- Covers the open roof of a robot's turret, over a motor and wiring. Heights are above the table, distances from the waist axis.
- Roof edge, seen from the side: 252 high from 84 to 76.5 behind, rising to 298.5 at 8 behind, level to 8 ahead, falling to 274 at 55 ahead.
- Upright cheeks stand beside it, 62 off centre on both sides.
- M4 threads in three posts: two 24 behind and 50 off centre, 291 high; one 69 behind on the centre line, 263 high.
- The motor's highest corner reaches 291, about 17 ahead.
- The upper arm turns about an axis 100 ahead, 320 high, with a hub of 58 radius; 100 out from the axis it has narrowed to 47.5 each side of its centre line. It leans back 65° over the lid.
- Public indoor use; 1,200 a year.

The lid has to fit a gabled edge, clear a motor below and an arm above, so its shape is a thin roof that follows the gable closely. It is moulded in flame-retardant ABS with a 2.2 mm wall.

It is 122 mm wide, which leaves 1 mm to each cheek, and its rim stays 1 mm above the casting all round, so paint and casting tolerance do not lift it. The top is 302 mm high over the motor and slopes down toward the front, under the arm when that leans back.

The mould parts along the gabled seam itself. Walls have about one degree of draft, and the edges between roof and walls are rounded by 1.2 mm inside and 3.4 outside, so the wall stays even round the bends. Three notches take the M4 heads down to the posts and open outward, so they need no slides.

The model, in build123d:

```python
"""Turret lid."""

import math
from collections import namedtuple
from build123d import *

Holes = namedtuple("Holes", "face points d depth kind")  # into the face; kind: drilled, flat, reamed, tapped (through) or blind (tapped)
FLAT = Plane.XY.location
SIDE = Plane.XZ.location


def above(z, x=0, y=0):
    return Pos(x, y, z)


def pairs(*points):
    """Each point and its mirror image across x."""
    return [(x, way * y) for x, y in points for way in (1, -1)]


def along(*points):
    """An outline from its upper half, right to left, mirrored across x."""
    return [*points, *[(p[0], -p[1], *p[2:]) for p in points[::-1] if p[1]]]


SHOULDER_Z = 320
CLEAR = {2.5: 2.9, 3: 3.4, 4: 4.5, 5: 5.5, 6: 6.6}
DRAFT = math.tan(math.radians(1.1))
COVER_ROUND = 1.2
TURRET_FRONT, TURRET_BACK = -66, 80
TURRET_PLAN = along((TURRET_BACK + 0.6, 0), (TURRET_BACK, 30), (57, 67), (TURRET_FRONT - 9, 67))
TURRET_GABLE = [(84, 252), (76.5, 252), (8, 298.5), (-8, 298.5), (-55, 274)]
LID_TOP = [(84, 264), (60, 286), (22, 301), (-8, 302), (-52, 279)]
LID_HALF, LID_WALL, LID_GAP = 61, 2.2, 1
LID_TAPS = [Holes(above(291), pairs((24, 50)), 4, 9.5, "blind"), Holes(above(263), [(69, 0)], 4, 9.5, "blind")]


def wrap(circles, grow=0):
    """The outline that runs anticlockwise round circles (x, y, r) and along their tangents."""
    rounds = [(Vector(x, y), r + grow) for x, y, r in circles]
    if len(rounds) == 1:
        return Pos(rounds[0][0]) * Wire.make_circle(rounds[0][1])
    lines = []
    for (a, ra), (b, rb) in zip(rounds, rounds[1:] + rounds[:1]):
        way, lean = (b - a).normalized(), (ra - rb) / (b - a).length
        out = way * lean + Vector(way.Y, -way.X) * math.sqrt(1 - lean ** 2)
        lines.append((a + out * ra, b + out * rb))
    return Wire([edge for (a, b), (c, _) in zip(lines, lines[1:] + lines[:1]) for edge in (Edge.make_line(a, b), Edge.make_tangent_arc(b, b - a, c))])


def corners(points, radius, grow=0):
    """The circles that round the corners of an anticlockwise polygon."""
    points, circles = [Vector(*p) for p in points], []
    for a, b, c in zip(points[-1:] + points[:-1], points, points[1:] + points[:1]):
        u, v = (b - a).normalized(), (c - b).normalized()
        r = math.copysign(radius, u.cross(v).Z)
        centre = b + Vector(u.Y + v.Y, -u.X - v.X) * ((grow - r) / (1 + u.dot(v)))
        circles.append((centre.X, centre.Y, r))
    return circles


def rounded(points, radius, grow=0):
    return wrap(corners(points, radius, grow))


def lug(a, b, radius):
    return wrap([(*a, radius), (*b, radius)])


def prism(face, outline, z0, z1, mode=Mode.ADD):
    extrude(face * Pos(0, 0, z0) * Face(outline), z1 - z0, dir=Plane(face).z_dir, mode=mode)


def taper(face, sections, mode=Mode.ADD):
    """A ruled loft through (height, outline) sections."""
    loft([face * Pos(0, 0, z) * Face(outline) for z, outline in sections], ruled=True, mode=mode)


def rods(face, points, d, z0, z1, mode=Mode.ADD):
    with Locations([face * Pos(x, y, (z0 + z1) / 2) for x, y in points]):
        Cylinder(d / 2, abs(z1 - z0), mode=mode)


def notches(face, screws, width, floor, reach=12, root=0):
    """Drafted notches for screw heads; screws: place and the way, in degrees, in which the notch opens."""
    for (x, y), way in screws:
        taper(face * Pos(x, y) * Rot(0, 0, way), [(floor + h, lug((0, 0), (reach, 0), width / 2 + 2 * DRAFT * h)) for h in (0, 40)], Mode.SUBTRACT)
        if root:
            blend(root)


def blend(radius):
    """Rounds the edges that the last feature has left above z = 0.1; on this lid that is all of them."""
    fillet(edges(Select.NEW).filter_by(lambda edge: edge.center().Z > 0.1), radius)


def lid_body(wall=0):
    plan = along(*TURRET_PLAN[:2], (60.7, LID_HALF), (LID_TOP[-1][0] - 10, LID_HALF))
    (x0, z0), (x1, z1) = LID_TOP[0], LID_TOP[-1]
    with BuildPart() as body:
        taper(FLAT, [(z, rounded(plan, 6 - wall, -wall - (z - 250) * DRAFT)) for z in (240, 310)])
        prism(SIDE, rounded([(x0 + 11, z0 - 10), *LID_TOP[1:-1], (x1 - 22, z1 - 11.5), (0, 150)], 8, -wall), -70, 70, Mode.INTERSECT)
        blend(COVER_ROUND + LID_WALL - wall)
        prism(SIDE, lid_parting(LID_GAP), -70, 70, Mode.SUBTRACT)
        split(bisect_by=Plane.YZ.offset(x1))
        for taps in LID_TAPS:
            notches(taps.face, [(p, math.copysign(90, p[1]) if p[1] else 0) for p in taps.points], 8.5 + 2 * wall, LID_WALL - wall)
    return body.part


def lid_parting(gap, past=40):
    """All that lies under the lid's seam."""
    (x0, z0), (x1, z1) = TURRET_GABLE[0], TURRET_GABLE[-1]
    return Wire.make_polygon([(x0 + past, 140), *[(x, z + gap) for x, z in [(x0 + past, z0), *TURRET_GABLE, (x1 - past, z1)]], (x1 - past, 140)])


body = lid_body
wall = LID_WALL
screws = [p for taps in LID_TAPS for p in taps.points]
thread = 4

with BuildPart() as cover:
    add(body())
    add(body(wall), mode=Mode.SUBTRACT)
    rods(FLAT, screws, CLEAR[thread], 0, SHOULDER_Z, Mode.SUBTRACT)

result = cover.part
```
